- The front shell of a robot mower: it gives way when it hits something, and so moves two magnets. x forward from the rear axle, y left, z above ground, mm.
- It hangs on four posts, 8.6 across, with 20 mm washers under their ends: (366, ±183), end at z 133, and (444, ±88), end at z 108.
- Travel: 9 backward. A blow on a corner must not jam it.
- Two coil springs, inside diameter 8.4, run forward from x 427.7 at y ±28, z 109.5. They are 30.3 long as fitted and push 7 to 12 N each.
- A rubber block, 28 wide, ends at x 445.7 between them. It is to be met after 3 of travel.
- Ring magnets, 12 across, stand on z 111 at (444, ±70).
- Fixed side panels end at x 318 at their lower edge, and lean forward to x 335 (left) and 338 (right) at their top, z 136. A tongue of each runs on inside the shell to x 353, 3.5 from its inner face.
- Also fixed: the chassis tub, whose nose wall stands at x 427.6 behind the shelf, and the body's dark nose panel over the shelf, with its lower edge at z 113 out to y ±98, rising to z 137 at y ±127.
- Lid screws at (445, ±58) must stay reachable from below.
- Hits: up to 1.8 J. Wet, sunny. 20,000 a year.

A shell that is hit daily should bend and spring back, so it is moulded in PP, 3 mm thick. The grade must be UV-stabilised, as plain PP turns brittle in the sun.

It slides on slots in its own top and shelf. Each slot is 9.5 mm longer than the post, for 9 of travel. The front pair guides with its inner edges, 0.2 mm from the posts. The rear pair has 3 mm of room on both sides, so a corner blow cocks the shell instead of jamming it. The washers, at 20 mm, are wider than the widest slot, 14.6 mm.

In the nose, a window in the shelf makes room for springs and rubber. A tongue 6.8 mm wide enters each spring and holds it. An upright plate stands at x 448.7, 3 mm ahead of the rubber, and is 34 mm wide so that a bumper shifted sideways still meets its full width.

At their lower edge the rear ends stop about 14 mm from the side panels, so 5 mm remains there after a straight push of 9. The top of the right panel is 12 mm away. A corner blow needs this room: it turns the shell against its far rear post until the near slot ends, and drives the outer end 10.5 mm back. As the front posts hold the nose sideways, that end also swings 3 mm inward, where the panels reach further forward. Ends only 10 mm away at the lower edge and 9 mm at the top would then strike the panels, up to about 3 mm too soon; these pass them with about 0.8 mm to spare at the closest point, the lower edge. The tongues still reach under them. Holes in the shelf let a screwdriver reach the lid screws.

The part in CadQuery (millimetres):

```python
"""Bumper."""

import math
import cadquery as cq

WALL = 3
RIB_DRAFT = 0.7  # ribs, bosses and bores
BOSS = 8.6
SMALL_PILOT = 2.3
SMALL_BOSS = 6
FAR = 900
BAND_Z = 137
NOSE_EDGE = [(0, 113), (98, 113), (127, BAND_Z)]  # y, z of the dark nose panel's lower edge
SKIRT_Z, NOSE_LIP_Z, CREASE_Z, RED_TOP_Z, SKIRT_Y, SLOPE_IN = 56, 70, 100, 136, 225, 27
BUMPER_PLAN = [(280, SKIRT_Y), (402, SKIRT_Y, 62), (462, 163, 130), (489, 92, 170), (497, 0, 500)]
NOSE_LIP_X = 436
BUMPER_END_X = 334  # rear ends at the crease; a corner blow drives them 10.5 back and 3 inward, past the side panels
GAP_LEAN = 18  # how far they lean forward from the crease to the top
BUMPER_TRAVEL = 9
BUMPER_GROOVES = (0, 40, 78, 115, 152)
SHELF_Z = 111
FLANGE_Y = 141
LID_SCREWS = [(-106, 92, 160), (-56, 92, 160), (58, 102, 182), (118, 127, 196), (246, 127, 196), (335, 183, 154), (445, 58, 154)]  # x, y, and a height that is not used here
BUMPER_POSTS, BUMPER_FLOAT = [(366, 183, RED_TOP_Z - WALL), (444, 88, SHELF_Z - WALL)], 3  # x, y, lower end; how far the bumper's ends swing sideways
FLANGE_PLAN = [(60, FLANGE_Y), (268, FLANGE_Y), (300, 171), (398, 171), (435.6, 110)]  # inner edge of the red shells, which are this bumper and the side panels
BUMPER_HALL_AT = (416, 70)
BUMPER_MAGNET_X = 444
SPRING_Y, SPRING_X = 28, (427.7, 458)
BUFFER_SIZE = (28, 11, 18)
BUFFER_GAP = 3
BUMPER_SPRING = (10, 0.8, SPRING_X[1] - SPRING_X[0])  # outside, wire, fitted length


def tan(degrees):
    return math.tan(math.radians(degrees))


def both(points):
    """Each point, and its twin across the middle plane."""
    return [(p[0], s * p[1], *p[2:]) for p in points for s in (1, -1)]


def whole(half):
    """A plan from its left half."""
    return [*half, *[(p[0], -p[1], *p[2:]) for p in reversed(half) if p[1]]]


def oblong(x0, x1, y0, y1):
    return [(x0, y0), (x1, y0), (x1, y1), (x0, y1)]


def outline(points, z=0, inset=0):
    """A closed level wire through corners (x, y, radius), set in by inset."""
    if sum(a[0] * b[1] - a[1] * b[0] for a, b in zip(points, [*points[1:], points[0]])) < 0:
        points = points[::-1]
    spots, corners = [cq.Vector(p[0], p[1], z) for p in points], []
    for k, p in enumerate(spots):
        come, go = (p - spots[k - 1]).normalized(), (spots[(k + 1) % len(spots)] - p).normalized()
        turn = math.atan2(come.cross(go).z, come.dot(go))
        inward = cq.Vector(-come.y - go.y, come.x + go.x, 0).normalized()
        tip, r = p + inward * (inset / math.cos(turn / 2)), (*points[k], 0)[2]
        r = r and max(r - math.copysign(1, turn) * inset, 0.6)
        leg = r * math.tan(abs(turn) / 2)
        corners.append((tip - come * leg, tip + inward * math.copysign(r / math.cos(turn / 2) - r, turn), tip + go * leg, r))
    edges = []
    for (a, m, b, r), ahead in zip(corners, [*corners[1:], corners[0]]):
        if r:
            edges.append(cq.Edge.makeThreePointArc(a, m, b))
        edges.append(cq.Edge.makeLine(b, ahead[0]))
    return cq.Wire.assembleEdges(edges)


def stack(points, levels):
    """A solid over a plan, through levels (z, inset)."""
    return cq.Solid.makeLoft([outline(points, z, inset) for z, inset in sorted(levels)], True)


def tapered(points, z0, z1, inset, draft):
    """A plan that has its size at z0, and narrows by the draft toward z1."""
    return stack(points, [(z0, inset), (z1, inset + abs(z1 - z0) * tan(draft))])


def slab(x0, x1, y0, y1, z0, z1):
    return cq.Workplane("XY", origin=(x0, y0, z0)).box(x1 - x0, y1 - y0, z1 - z0, centered=False)


def side_prism(profile):
    """A profile (x, z) run along Y."""
    return cq.Workplane("XZ").polyline(profile).close().extrude(FAR, both=True)


def peg(d, z0, z1, at=(0, 0), draft=RIB_DRAFT):
    """An upright round of diameter d at z0, which narrows toward z1; a negative draft widens it."""
    height = abs(z1 - z0)
    return cq.Solid.makeCone(
        d / 2,
        d / 2 - height * tan(draft),
        height,
        cq.Vector(at[0], at[1], z0),
        cq.Vector(0, 0, math.copysign(1, z1 - z0)),
    )


def pilot(d, mouth, end, at=(0, 0)):
    """A cored hole, with the least draft."""
    return peg(d + 0.1, mouth, end, at, 0.55)


def red_levels(inset):
    """Upright wall, crease and slope, which the bumper shares with the left side panel."""
    knee = inset * 0.33
    return [(SKIRT_Z - 10 - inset, inset - 0.3), (CREASE_Z - knee, inset + 1.2), (RED_TOP_Z - inset, SLOPE_IN + inset * 0.5)]


def gap_edge(shift):
    """The profile (x, z) of all that lies behind the bumper's slanted end, moved back by shift."""
    x = BUMPER_END_X - shift
    return [(0, 30), (x - 3.7, 30), (x, CREASE_Z), (x + GAP_LEAN * 1.5, CREASE_Z + 1.5 * (RED_TOP_Z - CREASE_Z)), (0, 155)]


def bumper_form(inset):
    (y0, z0), (y1, z1) = NOSE_EDGE[1:]
    notch = [(y0 + 3, SHELF_Z), (y1 + 3 + (y1 - y0) / 2, z1 + (z1 - z0) / 2)]
    profile = (
        cq.Workplane("YZ", origin=(400, 0, 0))
        .polyline([*notch, *[(-y, z) for y, z in reversed(notch)]])
        .close()
    )
    if inset:
        profile = profile.offset2D(inset, "intersection")
    return cq.Workplane(obj=stack(whole(BUMPER_PLAN), red_levels(inset))).cut(profile.extrude(FAR - 400))


def red_trim():
    """All that lies under the red shells."""
    return slab(-FAR, FAR, -FAR, FAR, 0, SKIRT_Z)


def red_inside():
    """What the red shells leave free for the tub."""
    return tapered(whole(FLANGE_PLAN), 20, 160, -5, 2.5)


def bumper_trim():
    return red_trim().union(side_prism([(NOSE_LIP_X - 5, 40), (NOSE_LIP_X + 5, NOSE_LIP_Z), (FAR, NOSE_LIP_Z), (FAR, 40)]))


def lid_screw_ways(z):
    """Holes through a shelf at z, by which the lid comes off while the red shells stay on."""
    return [peg(9.4, z + 0.5, z - 9, at, -2) for at in both(LID_SCREWS[-2:])]


def post_hole(x, y, z):
    """The front holes guide with their inner edges; the rear ones are wide, so that a blow on a corner or a side cocks the bumper and does not jam it."""
    side = math.copysign(1, y)
    inner, outer = (0.2, 1) if x == BUMPER_POSTS[1][0] else (BUMPER_FLOAT, BUMPER_FLOAT)
    travel = BUMPER_TRAVEL + 0.5
    return (
        cq.Workplane("XY", origin=(x + travel / 2, y + side * (outer - inner) / 2, z - 1))
        .rect(BOSS + travel, BOSS + inner + outer)
        .extrude(WALL + 2)
        .edges("|Z")
        .fillet(4)
    )


part = (
    bumper_form(0)
    .cut(bumper_form(WALL))
    .cut(bumper_trim())
    .cut(side_prism(gap_edge(0)))
    .cut(red_inside())
)

skin = stack(whole(BUMPER_PLAN), [*red_levels(0.6)[:2], (RED_TOP_Z + 1, SLOPE_IN + 1.5)])
for y in sorted({s * y for y in BUMPER_GROOVES for s in (1, -1)}):
    line = tapered(oblong(400, 520, y - 0.7, y + 0.7), 40, 150, 0, -0.1)
    part = part.cut(cq.Workplane(obj=line).cut(skin))

for x, y, z in both(BUMPER_POSTS):
    part = part.cut(post_hole(x, y, z))

pad, half = SPRING_X[0] + BUFFER_SIZE[2] + BUFFER_GAP, BUMPER_SPRING[0] / 2 + 2.5
part = part.cut(slab(420, pad + 1, -SPRING_Y, SPRING_Y, SHELF_Z - 5, SHELF_Z + 1))  # window for buffer and springs
for y in (SPRING_Y, -SPRING_Y):  # a tongue in each spring
    tongue = slab(SPRING_X[1] - 8, FAR, y - 3.4, y + 3.4, 0, FAR)
    part = part.cut(slab(420, SPRING_X[1], y - half, y + half, SHELF_Z - 5, SHELF_Z + 1).cut(tongue))

face = oblong(pad, pad + WALL, -BUFFER_SIZE[0] / 2 - BUMPER_FLOAT, BUFFER_SIZE[0] / 2 + BUMPER_FLOAT)
part = part.union(stack(face, [(SHELF_Z - 7, 0.1), (SHELF_Z - WALL, 0), (SHELF_Z + 4, 0.15)]))  # meets the buffer

for y in (BUMPER_HALL_AT[1], -BUMPER_HALL_AT[1]):  # bosses under the magnets
    part = part.union(peg(SMALL_BOSS + 0.6, SHELF_Z - 1, SHELF_Z - 7, (BUMPER_MAGNET_X, y)))
    part = part.cut(pilot(SMALL_PILOT, SHELF_Z - 7.5, SHELF_Z + 1, (BUMPER_MAGNET_X, y)))

for way in lid_screw_ways(SHELF_Z):
    part = part.cut(way)

result = part
```
